- Links shoulder and elbow of an industrial robot for 210 kg payload, from one side.
- Datum: shoulder axis at its reducer's output face; x to the elbow, y back, z outward, mm.
- Shoulder reducer output: 250 diameter, z 0, 33 M12 on radii 109 and 83.
- Elbow axis x 1,150; reducer output 210 diameter, face z 167, 24 M12 on radii 90 and 65.
- Both reducers lie inward of their faces; screws come from outside.
- Balancer eye, 50 wide with its spacers: 40 pin at x −8, y 185, middle z 120; pull 37 kN.
- A cable harness, 40 thick and 48 in its sleeve at both hubs, passes protected from shoulder to elbow.
- Peak moment at the shoulder: 19 kN m.
- Crash stops: 244 kN at radius 211 from the shoulder, toward the elbow, z −107; 147 kN at radius 194 from the elbow, toward the shoulder, z 113.
- 200 a year.

The harness wants a hollow arm, and so does stiffness: the shank is a closed oval with 14 mm walls, about 280 × 284 mm at 690 mm from the shoulder. Treated as a round tube it has a section modulus near 750,000 mm³, so 19 kN m bends it with only 25 MPa. It bows to the back, and steps outward to meet the elbow's face.

Each end is an open, ribbed hub. Its web, 31 mm at the shoulder and 28 at the elbow, and 3 less under the screw heads, clamps the reducer, and a straight driver reaches every screw. A window in each hub lets the harness into the shank.

The balancer's eye sits in a slot, with the pin held on both sides. The wall behind the shoulder's stop lug has a 24 mm rib across the inside, or the blow would land on a thin shell.

Ductile iron, sand-cast with cores, gives all this in one piece, milled from two sides. The three tapped holes at the crash stops are drilled from the front and the back, the two at the elbow on a slant. The two tapped holes at the elbow stop end only 2.7 mm apart: inspect them on the first casting.

The part in FreeCAD (millimetres):

```python
"""Lower arm.

The origin lies on the shoulder axis, 95 inward of the brief's datum: add 95 to the brief's z.
Axis 2 is the shoulder, axis 3 the elbow.
"""

import math
import FreeCAD as App
import Part
from FreeCAD import Vector

X, Y, Z = Vector(1, 0, 0), Vector(0, 1, 0), Vector(0, 0, 1)


def pos(x=0, y=0, z=0):
    return App.Placement(Vector(x, y, z), App.Rotation())


def rot(x, y, z):
    return App.Placement(Vector(0, 0, 0), App.Rotation(X, x) * App.Rotation(Y, y) * App.Rotation(Z, z))


def face(x, y, z, way):
    """A place whose z axis points along way."""
    side = Y if abs(way.x) > 0.01 else X
    return App.Placement(Vector(x, y, z), App.Rotation(side, way.cross(side), way, "ZXY"))


def lift(place, z):
    return place * pos(0, 0, z)


def flip(place):
    return place * rot(180, 0, 0)


def ring(place, r, angles):
    return [place * rot(0, 0, a) * pos(r, 0, 0) for a in angles]


def evenly(count, first=0):
    return [first + 360 * k / count for k in range(count)]


def groups(middles, count, step):
    return [m + step * (k - (count - 1) / 2) for m in middles for k in range(count)]


def polar(r, angle, about=(0, 0)):
    return about[0] + r * math.cos(math.radians(angle)), about[1] + r * math.sin(math.radians(angle))


ARM_L = 1150
STOCK = 3  # on every cast face that is machined
THREAD_PITCH = {3: 0.5, 4: 0.7, 5: 0.8, 6: 1, 8: 1.25, 10: 1.5, 12: 1.75, 16: 2, 20: 2.5, 24: 3}
CLEAR = {3: 3.4, 4: 4.5, 5: 5.5, 6: 6.6, 8: 9, 10: 11, 12: 13.5, 16: 17.5, 24: 26}


def tapped(places, m, depth):
    return drill(places, round(m - THREAD_PITCH[m], 2), depth + 3 * THREAD_PITCH[m], m, depth)


def passing(places, m, depth, spot=None):
    return drill(places, CLEAR[m], depth + 2, spot=spot)


class Reducer:
    def __init__(self, output, nose, rings, out_m):
        self.output, self.nose, self.rings, self.out_m = output, nose, rings, out_m


THIRDS = (90, 210, 330)
R2 = Reducer(250, 284, [(109, groups(THIRDS, 8, 13)), (83, groups(THIRDS, 3, 20))], 12)
R3 = Reducer(210, 248, [(90, groups(THIRDS, 6, 16)), (65, groups(THIRDS, 2, 30))], 12)
PILOT_DEPTH = 6
CLOCK_PIN_D, CLOCK_PIN_L = 8, 20  # a spring pin in each output clocks its link


def output_screws(place, r, z=0):
    return [p for radius, angles in r.rings for p in ring(lift(place, z), radius, angles)]


def clock_pin(place, r):
    """On the outer ring of an output's screws, between the last and the first."""
    radius, angles = r.rings[0]
    return ring(place, radius, [(angles[0] + angles[-1]) / 2 - 180])[0]


def clock_hole(*places):
    return drill(places, CLOCK_PIN_D, CLOCK_PIN_L / 2 + 1)


class Hub:
    def __init__(self, x, r, face, seat, web, boss_r, boss_z, pocket_r):
        self.x, self.r, self.face, self.seat = x, r, face, seat
        self.web, self.boss_r, self.boss_z, self.pocket_r = web, boss_r, boss_z, pocket_r


SCALE_W = 22
SCALE_H = 12
R2_Y = -95
STOP_R = 211
STOP_Y = 12
LUG_W = 46
ARM_WALL, RIB_T, ARM_POINTS = 14, 12, 32
SHOULDER_HUB, ELBOW_HUB = Hub(0, 166, 68, -R2_Y, 123, 56, 216, 150), Hub(ARM_L, 141, 238, 262, 287, 44, 356, 127)
ARM_ROWS = [(-SHOULDER_HUB.r, 0, 0, 74, 256, 9, 0), (-100, 0, 0, 72, 272, 9, 14), (0, -166, 166, 71, 312, 8, 30), (110, -141, 212, 71, 372, 5, 30),
            (230, -92, 252, 76, 424, 3.4, 14), (345, -46, 268, 104, 458, 3, 4), (460, -20, 269, 138, 478, 2.9, 0), (690, -30, 250, 194, 478, 2.9, 0),
            (920, -84, 198, 239, 468, 3.6, 0), (1040, -120, 166, 241, 452, 5.5, 16), (ARM_L, -141, 141, 241, 426, 8, 24),
            (1235, 0, 0, 242, 403, 9, 17), (ARM_L + ELBOW_HUB.r, 0, 0, 244, 386, 9, 0)]
PIN_X, PIN_Y, PIN_D, BALANCER_Y, EYE_W = -8, 185, 40, -215, 50
CLEVIS_R, CLEVIS_IN, CLEVIS_OUT, PIN_FLOOR = 50, 150, 272, 162
PIN_AT = pos(PIN_X, PIN_Y, CLEVIS_OUT)
PIN_COVER_SCREWS = ring(pos(), 29, groups([-84], 4, 36))
ARM_LUG, STOP_LUG_L = (STOP_R + 18, 0, -STOP_Y - 24), 76  # the end of the stop lug of axis 2
LUG_RIB, LUG_RIB_T = [(-120, 60), (-120, 170), (90, 170, 60), (240, 60)], 24  # across the inside of the wall that the lug stands on
LUG_SLEEVE_AT = face(STOP_R, -LUG_W / 2, -STOP_Y, -Y)
ARM_SCALES = [face(STOP_R - 11, 0, ARM_LUG[2], -Z) * rot(0, 0, 90), pos(ARM_L, 0) * rot(0, 0, -20) * face(0, -ELBOW_HUB.r - 3, 258, -Y) * rot(0, 0, 180)]
ARM_PADS, PAD_SIZE, PAD_PITCH = [(310, 88, 453), (735, 112, 482)], (76, 42), 40
SHOULDER_POST, ELBOW_POST = rot(0, 0, -30) * pos(122, 0, 285), pos(ARM_L, 0) * rot(0, 0, 210) * pos(96, 0, 367)
POST_SCREWS = [pos(-11, 0), pos(11, 0)]
ARM_EARTH_AT = rot(0, 0, -14) * pos(76, 0, SHOULDER_HUB.web + STOCK) * rot(0, 0, 90)  # behind the harness plate at the shoulder
FINGER_AT, FINGER_W, FINGER_SLANT, FINGER_IN, FINGER_OUT = pos(ARM_L, 0) * rot(0, 0, 185.5) * pos(194, 0, 208), 34, 21, 24, 50
FINGER_SLEEVES = [FINGER_AT * pos(0, s * FINGER_W / 2) * rot(0, 0, s * FINGER_SLANT) * face(0, 0, 0, Y * s) for s in (1, -1)]


def hub_at(hub):
    return pos(hub.x, 0, hub.seat) * rot(0, 0, 60)


ROD_EYE = 98


def outline(points):
    """A closed sketch through (x, y) or (x, y, corner radius)."""
    corners, edges = [], []
    for before, here, after in zip([points[-1], *points], points, [*points[1:], points[0]]):
        p = Vector(*here[:2])
        if len(here) == 2:
            corners.append([p])
            continue
        u, v = (Vector(*before[:2]) - p).normalize(), (Vector(*after[:2]) - p).normalize()
        half = math.acos(u.dot(v)) / 2
        leg = here[2] / math.tan(half)
        corners.append([p + u * leg, p + (u + v).normalize() * (here[2] * (1 / math.sin(half) - 1)), p + v * leg])
    for corner, following in zip(corners, [*corners[1:], corners[0]]):
        if len(corner) == 3:
            edges.append(Part.Arc(*corner).toShape())
        if (corner[-1] - following[0]).Length > 1e-6:
            edges.append(Part.LineSegment(corner[-1], following[0]).toShape())
    return Part.Face(Part.Wire(edges))


def oblong(w, h, r=0, x=0, y=0):
    return outline([(x + i * w / 2, y + j * h / 2, r)[:3 if r else 2] for i, j in ((1, 1), (-1, 1), (-1, -1), (1, -1))])


def disc(d, x=0, y=0):
    return Part.Face(Part.Wire(Part.makeCircle(d / 2, Vector(x, y, 0))))


def egg(r, tail, tail_r):
    """A circle at the origin and another one at x = tail, joined by their tangents."""
    a = math.degrees(math.acos((r - tail_r) / tail))
    head = [Vector(*polar(r, k)) for k in (a, 180, -a)]
    end = [Vector(*polar(tail_r, k, (tail, 0))) for k in (-a, 0, a)]
    return Part.Face(Part.Wire([Part.Arc(*head).toShape(), Part.LineSegment(head[2], end[0]).toShape(),
                                Part.Arc(*end).toShape(), Part.LineSegment(end[2], head[0]).toShape()]))


def pad(sketch, z0, z1, at=pos(), edge=0):
    """Extrudes a sketch from z0 to z1 of a place; edge rounds both ends."""
    height = z1 - z0
    solid = sketch.extrude(Vector(0, 0, height))
    if edge:
        solid = solid.makeFillet(edge, [e for e in solid.Edges if abs(e.CenterOfMass.z - height / 2) > 1])
    return solid.transformed(lift(at, z0).toMatrix())


def along(sketch, x0, x1, edge=0):
    """Extrudes an end view (y, z) from x0 to x1."""
    return pad(sketch, x0, x1, face(0, 0, 0, X), edge)


def turned(profile, at=pos(), arc=360):
    """Revolves a profile (radius, z) about the z axis of a place."""
    section = outline(profile).transformed(rot(90, 0, 0).toMatrix())
    return section.revolve(Vector(0, 0, 0), Z, arc).transformed(at.toMatrix())


def drill(places, d, depth, tap=0, tap_depth=0, spot=None):
    """The tools for a set of holes, with their threads, spot faces and drill points."""
    mouth = (tap or d) / 2
    profile = [(0, -depth - d / 2 * math.tan(math.radians(31))), (d / 2, -depth)]
    profile += [(d / 2, -tap_depth), (mouth, -tap_depth)] if tap else []
    profile += [(mouth, 0)]
    profile += [(spot[0] / 2, 0), (spot[0] / 2, spot[1]), (0, spot[1])] if spot else [(0, 0)]
    tool = turned(profile)
    return [tool.transformed(place.toMatrix()) for place in places]


def bore(place, d, height, lead=0):
    """The tool for a machined seat, with its lead-in chamfer."""
    r = d / 2
    mouth = [(r, height - lead), (r + lead, height)] if lead else [(r, height)]
    return turned([(0, 0), (r, 0), *mouth, (0, height)], place)


def scale_pad(place, depth=10):
    """The flat pad under a zero scale."""
    return pad(oblong(SCALE_W + 4, SCALE_H + 4, 3), -depth, 0, place)


def blend(rows, x):
    """The row at x, on smooth curves that pass through the given rows and never overshoot them."""
    rates = [[(v - u) / (b[0] - a[0]) for u, v in zip(a, b)] for a, b in zip(rows, rows[1:])]
    slopes = [rates[0], *([2 * p * q / (p + q) if p * q > 0 else 0 for p, q in zip(a, b)] for a, b in zip(rates, rates[1:])), rates[-1]]
    k = max([0] + [i for i, row in enumerate(rows[:-1]) if row[0] <= x])
    h = rows[k + 1][0] - rows[k][0]
    t = (x - rows[k][0]) / h
    return [(1 + 2 * t) * (1 - t) ** 2 * a + t * (1 - t) ** 2 * h * p + t * t * (3 - 2 * t) * b + t * t * (t - 1) * h * q
            for a, b, p, q in zip(rows[k], rows[k + 1], slopes[k], slopes[k + 1])]


def steps(first, last, count):
    return [first + (last - first) * k / count for k in range(count + 1)]


def on(place, spots, z=0):
    return [lift(place * spot, z) for spot in spots]


def hub_seats(name, hub, r):
    return {
        f"{name} face": bore(face(hub.x, 0, hub.face, -Z), 2 * hub.r - 4, STOCK),
        f"{name} reducer room": bore(face(hub.x, 0, hub.seat - PILOT_DEPTH, -Z), r.nose + 8, hub.seat - PILOT_DEPTH - hub.face),
        f"{name} pilot": bore(face(hub.x, 0, hub.seat, -Z), r.output, PILOT_DEPTH, 1),
    }


ARM_SEATS = {
    **hub_seats("shoulder", SHOULDER_HUB, R2),
    **hub_seats("elbow", ELBOW_HUB, R3),
    "pin face": bore(PIN_AT, 2 * CLEVIS_R - 4, STOCK),
    "pin bore": bore(pos(PIN_X, PIN_Y, PIN_FLOOR), PIN_D, CLEVIS_OUT - PIN_FLOOR, 1),
}
ARM_HOLES = {
    "shoulder screws": passing(output_screws(hub_at(SHOULDER_HUB), R2, SHOULDER_HUB.web - SHOULDER_HUB.seat), R2.out_m, 31, (21, STOCK + 1)),
    "elbow screws": passing(output_screws(hub_at(ELBOW_HUB), R3, ELBOW_HUB.web - ELBOW_HUB.seat), R3.out_m, 28, (21, STOCK + 1)),
    "pin cover screws": tapped(on(PIN_AT, PIN_COVER_SCREWS), 6, 11),
    "plate screws": tapped(on(SHOULDER_POST, POST_SCREWS) + on(ELBOW_POST, POST_SCREWS), 8, 14),
    "pads": tapped([pos(x, y + s * PAD_PITCH / 2, z) for x, y, z in ARM_PADS for s in (1, -1)], 8, 10),
    "sleeves": tapped([LUG_SLEEVE_AT, *FINGER_SLEEVES], 8, 11),
    "boss": tapped(ring(pos(0, 0, SHOULDER_HUB.boss_z), SHOULDER_HUB.boss_r - 9, THIRDS), 6, 12),
    "clock pins": clock_hole(flip(clock_pin(hub_at(SHOULDER_HUB), R2)), flip(clock_pin(hub_at(ELBOW_HUB), R3))),
    "earth screw": tapped([ARM_EARTH_AT], 6, 12),
}


def spline(points, first, last):
    """A cubic spline through points at unit steps of its parameter, with the given derivatives at its ends."""
    n = len(points) - 1
    slopes, ratios = [first], [0]
    for i in range(1, n):
        ratio = 1 / (4 - ratios[-1])
        slopes.append(((points[i + 1] - points[i - 1]) * 3 - slopes[-1]) * ratio)
        ratios.append(ratio)
    slopes.append(last)
    for i in range(n - 1, 0, -1):
        slopes[i] = slopes[i] - slopes[i + 1] * ratios[i]
    thirds = [slope * (1 / 3) for slope in slopes]
    poles = [points[0], points[0] + thirds[0]]
    poles += [(points[i] + thirds[i]) * 2 - points[i + 1] + thirds[i + 1] for i in range(1, n)]
    poles += [points[n] - thirds[n], points[n]]
    curve = Part.BSplineCurve()
    curve.buildFromPolesMultsKnots(poles, [4] + [1] * (n - 1) + [4], [float(k) for k in range(n + 1)], False, 3)
    return curve.toShape()


def arm_section(x, wall=0):
    """The lower arm's outline across x: a full oval, squarer at the hubs, where the ends close as barrels."""
    _, y0, y1, z0, z1, n, rise = blend(ARM_ROWS, x)
    if not 0 <= x <= ARM_L:
        hub = SHOULDER_HUB if x < 0 else ELBOW_HUB
        y1 = math.sqrt(hub.r ** 2 - (x - hub.x) ** 2)
        y0 = -y1
    points = []
    for c, s in (polar(1, a) for a in evenly(ARM_POINTS, -90)):
        reach = (abs(c) ** n + abs(s) ** n) ** (-1 / n)
        u, v = c * reach, s * reach
        points.append(Vector(x, (y0 + y1) / 2 + u * ((y1 - y0) / 2 - wall), (z0 + z1) / 2 + v * ((z1 - z0) / 2 - wall) + rise * u * (v + 1) / 2))
    points, quarter = points * 2, ARM_POINTS // 4
    tangents = {k: (points[k + 1] - points[k - 1]) * 0.5 for k in range(0, ARM_POINTS + 1, quarter)}
    return Part.Wire([spline(points[k:k + quarter + 1], tangents[k], tangents[k + quarter]) for k in range(0, ARM_POINTS, quarter)])


def arm_skin():
    shoulder = [-polar(SHOULDER_HUB.r, a)[0] for a in steps(6, 90, 7)[:-1]]
    elbow = [ARM_L + polar(ELBOW_HUB.r, a)[0] for a in steps(90, 6, 6)[1:]]
    return Part.makeLoft([arm_section(x) for x in shoulder + steps(0, ARM_L, 26) + elbow], True, False, False, 8)


def arm_room():
    """The hollow between the hubs, with a window into each for the harness"""
    lug_side = ARM_LUG[0] - STOP_LUG_L / 2
    room = Part.makeLoft([arm_section(x, ARM_WALL) for x in steps(70, ARM_L - 70, 18)], True, False, False, 8)
    for hub in (SHOULDER_HUB, ELBOW_HUB):
        room = room.cut(pad(disc(2 * hub.r - 4), 0, 600, pos(hub.x, 0) * rot(0, 0, 90)))
    room = room.cut(pad(oblong(120, 130, 30, 10), 0, 58, FINGER_AT))  # the wall is thicker under the finger
    room = room.cut(along(outline(LUG_RIB), lug_side, lug_side + LUG_RIB_T, edge=4))
    room = room.fuse(along(egg(43, 44, 43).translated(Vector(-12, 306, 0)), 100, 200))
    return room.fuse(along(oblong(130, 84, 30, 20, 392), ARM_L - 180, ARM_L - 80))


def hub_pocket(hub):
    """The open recess of a hub, round its boss, three ribs and the post for a harness plate."""
    centre, post = pos(hub.x, 0), SHOULDER_POST if hub is SHOULDER_HUB else ELBOW_POST
    floor = hub.web + STOCK
    pocket = turned([(0, floor + 10), (hub.boss_r - 20, floor + 10, 8), (hub.boss_r - 17, hub.boss_z), (hub.boss_r - 2, hub.boss_z), (hub.boss_r, hub.boss_z - 2),
                     (hub.boss_r + 2, floor, 5), (hub.pocket_r - 4, floor, 8), (hub.pocket_r + 3, hub.web + 330), (0, hub.web + 330)], centre * rot(0, 0, 90))
    for angle in THIRDS:
        rib = outline([(hub.boss_r - 8, hub.web), (hub.r, hub.web), (hub.r, hub.boss_z + 14), (hub.boss_r - 8, hub.boss_z - 6)])
        pocket = pocket.cut(pad(rib, -RIB_T / 2, RIB_T / 2, centre * rot(0, 0, angle) * face(0, 0, 0, -Y)))
    pocket = pocket.cut(pad(oblong(70, 22, 10, 12), hub.web - post.Base.z, 0, post))
    if hub is SHOULDER_HUB:
        z = -BALANCER_Y
        pocket = pocket.cut(turned([(121, z - 14), (160, z - 56), (160, z + 56), (121, z + 14)], rot(0, 0, 82), 106))
        pocket = pocket.cut(pad(disc(2 * CLEVIS_R + 27, PIN_X, PIN_Y), CLEVIS_IN + 10, 480))
    return pocket


def arm_outside():
    """The skin with all that stands on it."""
    arm = arm_skin()
    for hub in (SHOULDER_HUB, ELBOW_HUB):
        arm = arm.fuse(turned([(0, hub.face - STOCK), (hub.r - 4, hub.face - STOCK), (hub.r - 3, hub.face + 70), (0, hub.face + 70)], pos(hub.x, 0)))
    arm = arm.fuse(pad(disc(2 * SHOULDER_HUB.r + 3), SHOULDER_HUB.face + 1, SHOULDER_HUB.face + 44))
    # clevis for the balancer, and the groove that its rod lies in when the arm leans forward
    arm = arm.cut(turned([(0, -2), (CLEVIS_R + 1, -2), (CLEVIS_R + 1, 14), (CLEVIS_R + 24, 14, 40), (CLEVIS_R + 100, 120), (0, 120)], PIN_AT * rot(0, 0, 90)))
    arm = arm.fuse(turned([(0, STOCK), (CLEVIS_R - 3, STOCK), (CLEVIS_R, -8), (CLEVIS_R, CLEVIS_IN - CLEVIS_OUT, 10), (0, CLEVIS_IN - CLEVIS_OUT)],
                          PIN_AT * rot(0, 0, -90)))
    z = -BALANCER_Y
    arm = arm.cut(turned([(131, z - 10), (175, z - 55), (175, z + 55), (131, z + 10)], rot(0, 0, 113), 70))
    arm = arm.cut(pad(outline([(PIN_X - 75, PIN_Y - 62, 20), (PIN_X + 40, PIN_Y - 44, 40), (PIN_X + 90, PIN_Y + 70), (PIN_X - 75, PIN_Y + 70)]),
                      z - EYE_W / 2 - 2, z + EYE_W / 2 + 2))
    arm = arm.cut(pad(disc(ROD_EYE + 7, PIN_X, PIN_Y), z - EYE_W / 2 - 2, z + EYE_W / 2 + 2))
    # stop lugs of axes 2 and 3, pads for the user's hoses, zero marks
    flank = [(LUG_W / 2, ARM_LUG[2], 2), (LUG_W / 2, 16, 20)]
    lug = outline([*flank, (80, 130), (-LUG_W, 130), *((-y, *rest) for y, *rest in reversed(flank))])
    arm = arm.fuse(along(lug, ARM_LUG[0] - STOP_LUG_L / 2, ARM_LUG[0] + STOP_LUG_L / 2, edge=1.5))
    wedge = [(x, FINGER_W / 2 + x * math.tan(math.radians(FINGER_SLANT)), r) for x, r in ((-FINGER_IN, 3), (FINGER_OUT, 12))]
    arm = arm.fuse(pad(outline(wedge + [(x, -y, r) for x, y, r in reversed(wedge)]), -23, 66, FINGER_AT))
    for x, y, top in ARM_PADS:
        arm = arm.fuse(pad(oblong(PAD_SIZE[1], PAD_SIZE[0], 20, x, y), top - 16, top, edge=3))
    arm = arm.fuse(pad(oblong(48, 18, 6), -20, 3, face(932, -80, 424, -Y) * rot(-18, -14, 0), edge=2))
    arm = arm.fuse(pad(oblong(30, 20, 5), -20, 3, face(1048, -118, 269, -Y) * rot(0, -14, 0), edge=2))
    return arm.fuse(scale_pad(ARM_SCALES[1], 16))


def lower_arm_casting():
    casting = arm_outside().cut(arm_room())
    for hub in (SHOULDER_HUB, ELBOW_HUB):
        casting = casting.cut(hub_pocket(hub))
    for post in (SHOULDER_POST, ELBOW_POST):
        casting = casting.fuse(pad(oblong(44, 20, 9), -40, 0, post))
    return casting


arm = lower_arm_casting()
for seat in ARM_SEATS.values():
    arm = arm.cut(seat)
for holes in ARM_HOLES.values():
    arm = arm.cut(holes)

result = arm.removeSplitter()
Part.show(result)
```
